- Holds a urethane sleeve that ends the travel of a hoe arm's joint on a field robot.
- Sleeve: 16 mm bore, 32 mm outside, 20 mm long. It must stay on the pin, and the moving part must meet only urethane.
- The pin stands on a 6 mm plate with an 8.5 mm hole, open at the back.
- It is used at two joints. Each can drive into it with 80 N m, at 64 mm from one axis and 46 mm from the other. The worse case is 1,740 N sideways, centred 14 mm from the plate.
- Soil, rain and repeated knocks.
- 400 a year, all alike.

Knocks come from the side, so the pin needs a stout foot and a fastening that cannot shake out. A 16 mm shank fills the sleeve's bore and supports it all round. An M8 screw through the plate from behind draws the shank's flat end onto the plate.

At the foot, 1,740 N × 14 mm = 24.4 N m. With the M8 thread taken out, 377 mm³ remains, which gives 65 MPa. The screw holds with about 10 kN, and over the foot's 7.5 mm radius it would take some 75 N m to tip the pin. Sideways, at a friction of 0.15, it holds only 1,500 N of the 1,740 N, so a hard knock can shift the foot by the hole's play and work a dry screw loose. The screw therefore goes in with medium-strength threadlocker.

The 10 kN take about 16 N m at the screw. The sleeve covers the shank, and a plain round head would leave nothing to hold the pin by, so the head has two flats, 19 mm across, for a spanner; they still stand 1.5 mm past the shank and keep the sleeve on.

The shank is 20 mm long, the same as the sleeve, and a 24 mm head, 3 mm thick, keeps the sleeve on. The head is 4 mm smaller in radius than the urethane, so the moving part does not touch metal first. The thread is 13 mm deep and stays blind, so no water gets in from the head.

Stainless 304, turned from bar and milled at the flats, needs no coating under the rubbing sleeve.

The part in build123d (millimetres):

```python
"""Buffer pin."""

from math import cos, degrees, radians, sin
from build123d import *

CREST_X, CREST_Z, CREST_R, HOLLOW_R = -200, 945, 1100, 2800
TURN_ANGLE = 16
NOSE_ANGLE = 4
S_TURN = CREST_R * radians(TURN_ANGLE)
S_FLAT = S_TURN + HOLLOW_R * radians(TURN_ANGLE - NOSE_ANGLE)
SKIN_HALF, SKIN_STEP, SKIN_T = 640, 30, 1.2
BOW = 20
BOW_DEPTH = SKIN_STEP + SKIN_T + BOW / 2
EDGE_BOW_Y, INNER_BOW_Y = SKIN_HALF - BOW / 2, 210
RIB_SCREWS, SKIN_SCREWS, WING_BOLTS = (200, 280, 400, 480, 560, 700, 800, 920), (-560, -340, -120, 100), (-500, -230, 30, 340, 660, 860)
WING_WALL = 3
WING_PROP = (18, 2)
FAIRING_Y = 780
FAIRING_DEPTH = 150
FAIRING_WALL = 3.1
STOP_AT, ISOLATOR_AT, RESET_AT, PANEL_HOLE = (-15, 610), (55, 608), (15, 487), 22.5
WHEEL_PCD = 100
TUBE_W, TUBE_H, TUBE_WALL = 60, 30, 3
FRAME_Y = 720
RAIL_Z = 635
POST_X = 160
SILL_Z = 185
POST_Z = (RAIL_Z + SILL_Z) / 2
BEAM_BOLTS = (590, FRAME_Y)
BEAM_SLEEVE, RAIL_SLEEVE, BOW_SLEEVE = (16, 2.5, TUBE_H - TUBE_WALL), (10, 1.5, TUBE_H - TUBE_WALL), (10, 1.5, BOW + WING_WALL)  # crush sleeves: diameter, wall, length
PILLARS = [(way * x, z) for x, z in ((POST_X, 430), (POST_X, 525), (110, RAIL_Z), (350, RAIL_Z + 6)) for way in (1, -1)]
PILLAR_L = FAIRING_Y + FAIRING_DEPTH - FAIRING_WALL - FRAME_Y - TUBE_W / 2
COVER_SCREWS = (225, 445, 535)
CANOPY_RAIL = 25
ISOLATOR_Y = 745
ARM_L = 320
ARM_SHORT = 55
ARM_DRAIN_D, ARM_DRAIN_X = 8, ARM_L - ARM_SHORT - 15
BOSS_D = 32
EYE_FLANGE_T = 12
EYE_PCD = 134
EYE_FACE = 3
HUB_FACE = 12
MOTOR_PCD = 100
FLANGE_Z = 94
BEARER_X = 200
DECK_SCREWS = (-520, -170, 170, 520)
TONGUE_SCREWS = (-100, 100)
RESISTOR_SCREWS = (182, 40)
CAMERA_SCREWS = 50
CAMERA_Y = 170
LIGHT_Y = 300
LIGHT_SCREWS = 270
BUFFER = (16, 32, 20)
JOINT_PCD = 92
OUTPUT_Z = 14
OUTPUT_PCD = 50
CARRIER_DOWEL_PCD = 38
COVER_PCD = 96
HOUSING_END = -104
COVER_Z = -108
SHIELD_Z = -111
JOINT_END = -158
DRIVER_PCD = 66
LEAD_R = 33
LEAD_HOLE = 11
SOCKET_R = 22
DOWEL_PRESS = 3.98
DIAMOND_PRESS = 4.98
SHANK_D = 25
NIP = 0.2
ROD_PRESS = 2.98
ROD_SEAT = 9
BUFFER_PIN = [(0, 0), (BUFFER[0], 0, 0.5), (BUFFER[0], BUFFER[2]), (24, BUFFER[2], 0.5), (24, BUFFER[2] + 3, 0.5), (0, BUFFER[2] + 3)]
PIN_FLATS = 19  # across the head, for a spanner
UP, DOWN = (0, 0, 1), (0, 0, -1)
PITCH = {3: 0.5, 4: 0.7, 5: 0.8, 6: 1, 8: 1.25, 10: 1.5}
TAP_DRILL = {3: 2.5, 4: 3.3, 5: 4.2, 6: 5, 8: 6.8, 10: 8.5}
PILOT = 3.3  # for 4.2 tapping screws


def spot(at, x=0, y=0, z=0):
    return tuple((at * Pos(x, y, z)).position)


def heading(at, x=0, y=0, z=1):
    return [round(v, 6) for v in ((at * Pos(x, y, z)).position - at.position).normalized()]


def wave(s, depth=0.0, y=0.0):
    """The place s along a curved line from its crest, and depth below it: x along the line, z outward."""
    at = Pos(CREST_X, y, CREST_Z - CREST_R) * Rot(0, degrees(min(s, S_TURN) / CREST_R), 0) * Pos(0, 0, CREST_R)
    if s > S_TURN:
        at = at * Pos(0, 0, HOLLOW_R) * Rot(0, -degrees((min(s, S_FLAT) - S_TURN) / HOLLOW_R), 0) * Pos(0, 0, -HOLLOW_R)
    return at * Pos(max(s - S_FLAT, 0), 0, -depth)


def ring(pcd, count, start=0):
    return [(pcd / 2 * cos(radians(start + k * 360 / count)), pcd / 2 * sin(radians(start + k * 360 / count))) for k in range(count)]


def corners(length, width):
    return [(x * length / 2, y * width / 2) for x in (1, -1) for y in (1, -1)]


def plain(points, along, d, depth, **more):
    return [dict(at=list(p), along=list(along), d=d, depth=depth, **more) for p in points]


def tapped(points, along, size, depth):
    return plain(points, along, TAP_DRILL[size], depth + 4 * PITCH[size], tap=size, tap_depth=depth)


def level(points, z):
    return [(x, y, z) for x, y in points]


def through_wave(places, depth, d, length, way=DOWN):
    return [h for s in places for h in plain([spot(wave(s, depth))], heading(wave(s), *way), d, length)]


OUTPUT_SCREWS, OUTPUT_DOWELS = ring(OUTPUT_PCD, 6, 30), ring(OUTPUT_PCD, 2)
DRIVER_SCREWS = ring(DRIVER_PCD, 4, 45)
LEAD_WAYS = ring(2 * LEAD_R, 2, 90)
SHIELD_SCREWS, SHIELD_DOWEL, CARRIER_DOWELS = ring(COVER_PCD, 4, 45), ring(COVER_PCD, 1), ring(CARRIER_DOWEL_PCD, 2)
MOTOR_SCREWS, EYE_SCREWS = ring(MOTOR_PCD, 4, 45), ring(EYE_PCD, 6)
HOLES = {
    "top_rail": plain([(x, 0, TUBE_H / 2) for x in (BEARER_X, -BEARER_X)], DOWN, RAIL_SLEEVE[0] + 0.2, 8)
    + plain([(x, 0, -TUBE_H / 2) for x in (BEARER_X, -BEARER_X)], UP, 6.6, 6),
    "post": plain([(z - POST_Z, -TUBE_W / 2, 0) for z in COVER_SCREWS], (0, 1, 0), PILOT, 6),
    "cross_beam": plain([(way * y, 0, TUBE_H / 2) for y in BEAM_BOLTS for way in (1, -1)], DOWN, BEAM_SLEEVE[0] + 0.25, 10)
    + plain([(way * y, 0, -TUBE_H / 2) for y in BEAM_BOLTS for way in (1, -1)], UP, 11, 8)
    + plain([(y, TUBE_W / 2, 0) for y in (ISOLATOR_Y, -ISOLATOR_Y)], (0, -1, 0), 9, 8)
    + plain([(y, -TUBE_W / 2, 0) for y in (ISOLATOR_Y, -ISOLATOR_Y)], (0, 1, 0), 20, 10)
    + plain([(y, TUBE_W / 2, 0) for y in TONGUE_SCREWS], (0, -1, 0), PILOT, 6)
    + plain(level([(way * CAMERA_SCREWS / 2, 0) for way in (1, -1)] + corners(*RESISTOR_SCREWS), TUBE_H / 2), DOWN, PILOT, 6),
    "deck_bearer": plain([(y, TUBE_W / 2, 0) for y in (FRAME_Y, -FRAME_Y)], (0, -1, 0), 13, 8)
    + plain([(y, -TUBE_W / 2, 0) for y in (FRAME_Y, -FRAME_Y)], (0, 1, 0), 6.6, 6)
    + plain([(y, TUBE_W / 2, 0) for y in DECK_SCREWS], (0, -1, 0), PILOT, 5)
    + plain([(side * y + way * pitch / 2, -TUBE_W / 2, 0) for y, pitch in ((CAMERA_Y, CAMERA_SCREWS), (LIGHT_Y, LIGHT_SCREWS)) for side in (1, -1) for way in (1, -1)], (0, 1, 0), PILOT, 5),
    "arm_tube": plain([(0, 0, TUBE_H / 2)], DOWN, BOSS_D, TUBE_H + 12),
    "arm_drains": [h for way in (1, -1) for h in plain([(ARM_DRAIN_X, way * TUBE_W / 2, 0)], (0, -way, 0), ARM_DRAIN_D, 6)],
    "pillar": tapped([(0, 0, PILLAR_L)], DOWN, 6, 15),
    "hub_housing": plain(level(MOTOR_SCREWS + EYE_SCREWS, HUB_FACE), DOWN, 6.6, HUB_FACE + 2),
    "eye_ring": tapped(level(EYE_SCREWS, EYE_FACE), DOWN, 6, EYE_FLANGE_T + 2),
    "axle": tapped(level(ring(WHEEL_PCD, 4, 45), FLANGE_Z), DOWN, 10, 14),
    "joint_housing": tapped(level(ring(JOINT_PCD, 6, 30), -10 - NIP), DOWN, 4, 10) + tapped(level(SHIELD_SCREWS, HOUSING_END), UP, 4, 10)
    + plain(level(SHIELD_DOWEL, HOUSING_END), UP, 2.8, 7, ream=2.98),
    "joint_cap": plain(level(ring(JOINT_PCD, 6, 30), 0), DOWN, 4.5, 13, countersink=9.4) + tapped(level(ring(JOINT_PCD, 6), 0), DOWN, 5, 12),
    "output_hub": tapped(level(OUTPUT_SCREWS, OUTPUT_Z), DOWN, 5, 12) + plain(level(OUTPUT_DOWELS, OUTPUT_Z), DOWN, 3.8, 9, ream=DOWEL_PRESS)
    + plain(level(CARRIER_DOWELS[:1], NIP - 26), UP, 3.8, 9, ream=DOWEL_PRESS) + plain(level(CARRIER_DOWELS[1:], NIP - 26), UP, 4.8, 9, ream=DIAMOND_PRESS),
    "rod_seat": plain([(0, 0, NIP - 26)], UP, 2.8, ROD_SEAT + 1, ream=ROD_PRESS),
    "motor_shield": tapped(level(DRIVER_SCREWS, SHIELD_Z), UP, 3, 11) + plain(level(LEAD_WAYS, SHIELD_Z), UP, LEAD_HOLE, 15)
    + plain(level(SHIELD_SCREWS, HOUSING_END), DOWN, 4.5, 6) + plain(level(SHIELD_DOWEL, HOUSING_END), DOWN, 3.3, 6),
    "joint_cover": plain([(-SOCKET_R, 0, JOINT_END)], UP, 14.5, 14, tap=16, tap_depth=9, pitch=1.5) + plain(level(SHIELD_SCREWS, COVER_Z), DOWN, 4.5, 7),
    "buffer_pin": tapped([(0, 0, 0)], UP, 8, 13),
    "spring_post": tapped([(0, 0, 0)], UP, 6, 13),
    "hoe_shank": plain([(0, SHANK_D / 2, 0)], (0, -1, 0), 4.1, SHANK_D + 2),
    "spring_pin": tapped([(0, 0, 0)], UP, 5, 10),
    "antenna_stud": tapped([(0, 0, 0)], UP, 6, 12),
    "canopy_rail": plain([(y, 0, CANOPY_RAIL / 2) for y in (ISOLATOR_Y, -ISOLATOR_Y)], DOWN, 14, 7)
    + plain([(y, 0, -CANOPY_RAIL / 2) for y in (ISOLATOR_Y, -ISOLATOR_Y)], UP, 8.5, 6)
    + plain([(way * y, 0, CANOPY_RAIL / 2) for y in (INNER_BOW_Y, EDGE_BOW_Y) for way in (1, -1)], DOWN, 4, 5),
    "edge_bow": through_wave(RIB_SCREWS, SKIN_STEP + SKIN_T, 4.5, 5) + through_wave(RIB_SCREWS, BOW_DEPTH + BOW / 2, 9, 5, UP)
    + through_wave(SKIN_SCREWS, SKIN_STEP + SKIN_T, PILOT, 5) + plain([spot(wave(s, BOW_DEPTH, -BOW / 2)) for s in WING_BOLTS], (0, 1, 0), BOW_SLEEVE[0] + 0.3, BOW + 3),
    "wing_prop": plain([(-WING_PROP[0] / 2, 0, 12)], (1, 0, 0), 3, 4),  # vent
    "rib": through_wave(RIB_SCREWS, SKIN_STEP, PILOT, 5, UP),
    "side_fairing": plain(level(PILLARS, FAIRING_DEPTH), DOWN, 9, 8) + plain(level([STOP_AT, ISOLATOR_AT, RESET_AT], FAIRING_DEPTH), DOWN, PANEL_HOLE, 12),
}


def drill(holes):
    """Cuts a table of holes in the open part: each with its point, threads at their major diameter."""
    tools = []
    for h in holes:
        mouth, r = Plane(h["at"], z_dir=h["along"]), h.get("ream", h["d"]) / 2
        tools += [Solid.make_cylinder(r, h["depth"] + 0.5, mouth.offset(-0.5)), Solid.make_cone(h["d"] / 2, 0, 0.3 * h["d"], mouth.offset(h["depth"]))]
        if "tap" in h:
            tools.append(Solid.make_cylinder(h["tap"] / 2, h["tap_depth"], mouth))
        if "countersink" in h:
            tools.append(Solid.make_cone(h["countersink"] / 2, 0, h["countersink"] / 2, mouth))
    for tool in tools:
        add(tool, mode=Mode.SUBTRACT)


def outline(section):
    """A half section as (radius, z) corners, with its chamfers cut."""
    points, out = [Vector(p[0] / 2, p[1]) for p in section], []
    for k, (p, row) in enumerate(zip(points, section)):
        ends = [p + (q - p).normalized() * row[2] for q in (points[k - 1], points[(k + 1) % len(points)])] if len(row) > 2 else [p]
        out += [(round(e.X, 4), round(e.Y, 4)) for e in ends]
    return out


def half_section(section, *grooves):
    with BuildSketch(Plane.XZ) as sketch:
        with BuildLine():
            Polyline(*outline(section), close=True)
        make_face()
        for mouth, floor, z, width in grooves:
            with Locations(((mouth + floor) / 4, z + width / 2)):
                Rectangle(abs(mouth - floor) / 2, width, mode=Mode.SUBTRACT)
    return sketch.sketch


def turned(section, *grooves, holes=()):
    with BuildPart() as part:
        revolve(half_section(section, *grooves), Axis.Z)
        drill(holes)
    return part.part


with BuildPart() as pin:
    add(turned(BUFFER_PIN, holes=HOLES['buffer_pin']))
    Box(BUFFER[1], PIN_FLATS, 60, mode=Mode.INTERSECT)  # cuts the head only, as the shank is narrower

result = pin.part
```
